Where a robot's neck enters the back of its head, a round opening must stay filled while the head tilts 25° one way and 10° the other.

Datum: the tilt axis at its middle; z runs toward the neck, x along the axis.
- Opening in the head: inner edge 84 mm across, in the plane z 23.5 at rest.
- Neck: 48 mm round, end face at z 18.5, with four M4 threads at (±15, ±11.5). Cables leave its bore through a 24 mm way.
- A metal yoke, 68 × 36 mm, is screwed to the neck through this piece. The head's whole load passes that joint, and it must not work loose.
- A 10 mm shaft crosses along x.
- Visitors see and touch the surface, and it is wiped daily.

Make 1,200 a year.

Only a sphere about the tilt axis keeps an even gap. The opening's edge lies 48.1 mm from the axis, so a 47 mm radius leaves 1.1 mm.

At rest that edge lies 61° off the neck's line. Tilting moves it between 36° and 86°, so half a ball is enough, and its rim stays hidden. The half shape also draws straight out of a mould. I mould it in grey acetal, which needs no paint that could rub off and slides if touched.

The wall is 2.5 mm, and the yoke's corners fit inside. A cup takes the neck's end with 0.6 mm round it. Its floor is clamped between neck and yoke. Plastic would creep there, so four 7 mm holes take brass sleeves that carry the screw force. The middle hole is 26 mm for the cables. Notches in the rim leave at least 1 mm round the shaft.

The part in build123d (millimetres):

```python
"""Neck ball."""

import math
from build123d import *

Z = Vector(0, 0, 1)
SIDES = (1, -1)
DRAFT = 1
PIVOT_Y = 56
BALL_R = 47
BALL_WALL = 2.5
BALL_CUP = 24.6
NECK_END = 74.5
NECK_SCREWS = [(s * 15, t * 11.5) for s in SIDES for t in SIDES]
SHAFT_D = 10
LIMITER_D = 7
SPINDLE_BORE = 24


def slope(angle):
    return math.tan(math.radians(angle))


def peg(at, way, length, diameter, draft=DRAFT):
    """A boss or core pin: its diameter at the tip, from where it grows along way."""
    plane = Plane(at, z_dir=way)
    if not draft:
        return Solid.make_cylinder(diameter / 2, length, plane)
    return Solid.make_cone(diameter / 2, diameter / 2 + length * slope(draft), length, plane)


BALL_FLOOR = NECK_END - PIVOT_Y  # from the pivot to the neck's face


def ball_form(depth=0):
    """Half a ball about the pivot, with a cup for the neck's end. Z runs toward the neck."""
    with BuildPart() as form:
        Sphere(BALL_R - depth, arc_size1=0, align=None)
        add(peg((0, 0, BALL_FLOOR - depth), Z, BALL_R, 2 * (BALL_CUP + depth), 0.5), mode=Mode.SUBTRACT)
        add(peg((0, 0, math.sqrt(BALL_R**2 - (BALL_CUP + 1.2) ** 2) - 2.4 * depth), Z, BALL_R, 2 * BALL_R, 0), mode=Mode.SUBTRACT)
    return form.part


with BuildPart() as ball:
    add(ball_form())
    add(ball_form(BALL_WALL), mode=Mode.SUBTRACT)
    with Locations((0, 0, BALL_FLOOR)):
        Hole(SPINDLE_BORE / 2 + 1)
        with Locations(*NECK_SCREWS):
            Hole(LIMITER_D / 2, BALL_WALL)
    with BuildSketch(Plane.YZ):  # ways for the pitch shaft
        Trapezoid(SHAFT_D + 4, SHAFT_D / 2 + 1, 80, align=(Align.CENTER, Align.MIN))
    extrude(amount=BALL_R, both=True, mode=Mode.SUBTRACT)

result = ball.part
```
